This is the backbone of an overhead linear axis, 1,215 mm long. It hangs in two clamps 1,100 mm apart, 40 mm wide inside, that grip M3 slot nuts (slot size 5) 10 mm above the pulley axes. A travelling load of 55 N may cause 0.5 mm of sag. It holds two hardened 6 mm shafts, 17 mm off the centre plane and 10 mm below the axes, bare outside for rollers. A 15 mm belt runs 12 to 15.4 mm above and below the axes, with clamps 23.6 mm wide on the lower run. Each end block brings two M3 screws (14.3 out, 16.7 up) and two 3 mm dowels (16.3 out, 2 up). An end stop bears 1.3 mm below the axes, with a 5 mm dowel 8 mm in and M4 screws at 17 and 27 mm, and pushes 2.5 kN lengthwise. We need 300 a year.

The belt's upper run needs a closed tunnel 1.2 m long, which can't be milled, so the beam is extruded in 6063-T6, sawn, drilled in a jig and anodised. The lower run gets an open channel 25 mm wide.

The shaft seats are extruded open to the side. The shafts are laid in, and the lips are rolled down until they reach 1.5 mm past the shafts' centres. The mouth is then about 5.2 mm wide, so a 6 mm shaft can't leave, yet 1.5 mm of it stands proud for the rollers.

The section is 38 mm high. With a second moment of about 58,000 mm⁴, 55 N at mid-span gives 0.4 mm of sag. Over the channel runs a rib 7.5 mm thick, which gives the stop's dowel and M4 threads their depth: 2,500 N on 5 by 7 mm of dowel is about 71 MPa. The end dowel holes are 3.03 mm, so the blocks slip on and off.

The part in CadQuery (millimetres):

```python
"""Beam."""

import cadquery as cq

BEAM_L, BEAM_W = 1215, 40
TOP, BEAM_BOTTOM = 23.5, -14.5
BEAM_CHAMFER, DIE_R = 1.5, 0.4
RELIEF_W, RELIEF_DEPTH = 15, 1
SLOT_OPEN, SLOT_LIP, SLOT_W = 5.2, 1.8, 8.3  # slot size 5, for sliding nuts 8 wide
TOP_SLOT_Y, TOP_SLOT_DEPTH = 13.5, 4.5
SIDE_SLOT_Z, SIDE_SLOT_DEPTH = 10, 5.5
WAIST_W, WAIST_Z, TOE = 36, -1, 0.9
GUIDE_D, GUIDE_Y, GUIDE_Z = 6, 17, -10
ROLLED_LIPS = (0.5, 6.2)  # height and width of the lips about each shaft
CHANNEL_W, CHANNEL_ROOF = 25, -1.3  # open channel for the belt, its clamps and the stop anchors
TUNNEL = [(8, 10.8), (9, 11.8), (9, 16.8), (7.3, 18.5), (7.3, 20.5)]  # half of the return run's tunnel
RIB_T = 7.5  # rib over the channel, for the anchors' screws and dowels
CELL = [(3.8, CHANNEL_ROOF + RIB_T), (5, 0.7), (12.5, 0.7), (12.5, 11.8), (11.3, 11.8), (8.7, 9.2)]  # half of the middle cell
UPPER_SCREW = (14.3, 16.7)
DOWEL = (16.3, 2)
TIE_THREAD = 10.5
DOWEL_D = 3
DOWEL_HOLE = 6
DOWEL_DRILLED = 6.5
DOWEL_PLAY = 0.03  # the dowels are pressed into the block and slip into the beam
LEAD_IN = 0.3
ANCHOR_SCREWS = (17, 27)
ANCHOR_DOWEL_X = 8
KEY_D = 5
PITCH = {2.5: 0.45, 3: 0.5, 4: 0.7, 5: 0.8}
TAP_DRILL = {2.5: 2.05, 3: 2.5, 4: 3.3, 5: 4.2}
BOTH = (-1, 1)


def facing(x, y, z, way):
    """A place whose z axis points the given way."""
    return cq.Location(cq.Plane(origin=(x, y, z), normal=way))


def whole(half):
    """A symmetric closed outline from its right half."""
    return [*half, *[(-y, z) for y, z in reversed(half)], half[0]]


def hole(*steps, point=False):
    """A round hole below z = 0, through (diameter, depth) corners; with a drill's point if it is blind."""
    d, depth = steps[-1]
    tip = depth + (0.3 * d if point else 0)
    corners = [(0, 0), *[(d / 2, -z) for d, z in steps], (0, -tip)]
    return cq.Workplane("XZ").polyline(corners).close().revolve(360, (0, 0), (0, 1)).val()


def drill_depth(d, thread):
    """How deep the core hole goes for a blind thread."""
    return thread + 2.5 * PITCH[d]


def tapped(d, thread):
    core = TAP_DRILL[d]
    return hole((d, 0), (d, thread), (core, thread), (core, drill_depth(d, thread)), point=True)


def plain(d, depth, point=False):
    return hole((d, 0), (d, depth), point=point)


def dowel_hole(dowel=DOWEL_D, play=0):
    d, core = dowel + play, dowel - 0.2
    return hole((d + 2 * LEAD_IN, 0), (d, LEAD_IN), (d, DOWEL_HOLE), (core, DOWEL_HOLE), (core, DOWEL_DRILLED), point=True)


def reamed(d, depth):
    """A through hole with a lead-in."""
    return hole((d + 2 * LEAD_IN, 0), (d, LEAD_IN), (d, depth))


def t_slot(depth):
    """A T-slot below a face at y = 0."""
    return whole([(SLOT_OPEN / 2, 0), (SLOT_OPEN / 2, -SLOT_LIP), (SLOT_W / 2, -SLOT_LIP), (SLOT_W / 2, -depth)][::-1])


def beam_section():
    """The section with the lips rolled down over the shafts."""
    side, waist = BEAM_W / 2, WAIST_W / 2
    lip, lips_w = ROLLED_LIPS
    outline = whole([
        (CHANNEL_W / 2, CHANNEL_ROOF), (CHANNEL_W / 2, BEAM_BOTTOM), (waist - TOE, BEAM_BOTTOM),
        (waist + lip, GUIDE_Z - lips_w / 2), (waist + lip, GUIDE_Z + lips_w / 2), (waist, GUIDE_Z + lips_w / 2 + lip),
        (waist, WAIST_Z), (side, WAIST_Z), (side, TOP - BEAM_CHAMFER), (side - BEAM_CHAMFER, TOP),
        (RELIEF_W / 2, TOP), (RELIEF_W / 2, TOP - RELIEF_DEPTH)])
    return (
        cq.Sketch()
        .polygon(outline)
        .polygon(whole(TUNNEL), mode="s")
        .polygon(whole(CELL), mode="s")
        .push([(s * TOP_SLOT_Y, TOP) for s in BOTH])
        .polygon(t_slot(TOP_SLOT_DEPTH), mode="s")
        .reset()
        .push([cq.Location((s * side, SIDE_SLOT_Z, 0), (0, 0, 1), -90 * s) for s in BOTH])
        .polygon(t_slot(SIDE_SLOT_DEPTH), mode="s")
        .reset()
        .vertices()
        .fillet(DIE_R)
        .reset()
        .push([(s * GUIDE_Y, GUIDE_Z) for s in BOTH])
        .circle(GUIDE_D / 2, mode="s")
        .reset()
    )


beam = cq.Workplane("YZ").placeSketch(beam_section()).extrude(BEAM_L)

for x, out in ((0, -1), (BEAM_L, 1)):
    for s in BOTH:
        beam = beam.cut(tapped(3, TIE_THREAD).moved(facing(x, s * UPPER_SCREW[0], UPPER_SCREW[1], (out, 0, 0))))
        beam = beam.cut(dowel_hole(play=DOWEL_PLAY).moved(facing(x, s * DOWEL[0], DOWEL[1], (out, 0, 0))))
    for along in ANCHOR_SCREWS:
        beam = beam.cut(plain(4, RIB_T).moved(facing(x - out * along, 0, CHANNEL_ROOF, (0, 0, -1))))
    beam = beam.cut(reamed(KEY_D, RIB_T).moved(facing(x - out * ANCHOR_DOWEL_X, 0, CHANNEL_ROOF, (0, 0, -1))))

result = beam
```
